A display dragonfly perches on a slim strip held only at its rear end. The strip also carries the insect's electrical contacts, so it must insulate. Five a year, indoors; it should look natural.

Origin: top face, midway between the wings, y toward the head. Four contacts, 0.3 mm thick, lie at x = ±1.5 to ±5.5 and y = ±2.1 to ±12.1. Their inner corners have 0.5 mm radii. Films lie on them and must leave the strip freely at x = ±5.5. A link, 10 × 2 × 0.3 mm, sits on the front contacts at y = 10.85, level with the top face.

The insect's underside rests on the top face. It has a 2.2 mm screw from below at the origin, 9.5 mm long in a pilot 8 mm deep, and a peg of 1.4 × 2.5 mm at y = -7. Its head reaches y = 15; the perch should run on past it, to y = 60 at most.

A groove 11.8 mm wide and 2 mm deep holds the strip from y = -135.5 to -145.5, under a flat plate. A finger may press on the front end with 1.5 N.

Bamboo insulates, looks right and is strong along its grain, so contacts can be glued straight into it. Planed strip is sawn to 195 mm, then routed and drilled.

The films fix the width at 11 mm. A thickness of 3 mm stands 1 mm out of the groove, so the plate presses on the strip. With 1.5 N on the nose, 185 mm ahead of the clamp, the stress is 1.5 × 185 / (11 × 3² / 6) = 17 MPa, which is low for bamboo. The nose does dip about a centimetre.

Four seats, 0.6 mm deep, take two layers of 0.3 mm copper flush. They are open at the sides, so the films leave freely. With 0.2 mm of play, they leave a cross of full-height wood: a rib 2.6 mm wide between left and right, and a bar 3.8 mm wide between front and rear. The body stands on this cross. Its 2.4 mm screw hole and 1.6 mm peg hole go through it. A channel across the front joins two seats for the link.

The model, in build123d:

```python
"""Stick."""

from build123d import *

STICK_W, STICK_EDGE_R = 11, 0.5
STICK_T, STICK_L = 3, 195
STICK_NOSE = 49.5
STICK_END = STICK_NOSE - STICK_L
HINGE_LEG = 6
HINGE_SLOT = 4.2
HINGE_W = 2 * HINGE_LEG + HINGE_SLOT
TAB_GAP = 3  # between the left and the right contacts
TAIL_L = 4
COVER_LAP = 1.5  # a clear cover holds each film down on its contact, and reaches this far past the film
TAIL_Y = (HINGE_W + TAIL_L + COVER_LAP) / 2
LINK_W = 2
SEAT_DEPTH, SEAT_PLAY, SEAT_R = 0.6, 0.2, 1
SEAT_X, SEAT_NEAR, SEAT_FAR = TAB_GAP / 2 - SEAT_PLAY, HINGE_SLOT / 2 - SEAT_PLAY, HINGE_W / 2 + TAIL_L + SEAT_PLAY
LINK_SEAT_NEAR = TAIL_Y - LINK_W / 2 - SEAT_PLAY
PEG_Y = -7
PEG_HOLE = 1.6
BOARD_HOLE = 2.4

with BuildPart() as stick:
    with BuildSketch(Plane.XZ.offset(-STICK_END)):
        RectangleRounded(STICK_W, STICK_T, STICK_EDGE_R, align=(Align.CENTER, Align.MAX))
    extrude(amount=STICK_L, dir=(0, 1, 0))
    # The seats are open to the sides, and a channel for the link joins the front ones
    with BuildSketch():
        with GridLocations(2 * SEAT_X + STICK_W, SEAT_NEAR + SEAT_FAR, 2, 2):
            RectangleRounded(STICK_W, SEAT_FAR - SEAT_NEAR, SEAT_R)
        with Locations((0, LINK_SEAT_NEAR)):
            Rectangle(STICK_W, SEAT_FAR - LINK_SEAT_NEAR, align=(Align.CENTER, Align.MIN))
    extrude(amount=-SEAT_DEPTH, mode=Mode.SUBTRACT)
    Hole(BOARD_HOLE / 2)
    with Locations((0, PEG_Y)):
        Hole(PEG_HOLE / 2)

result = stick.part
```
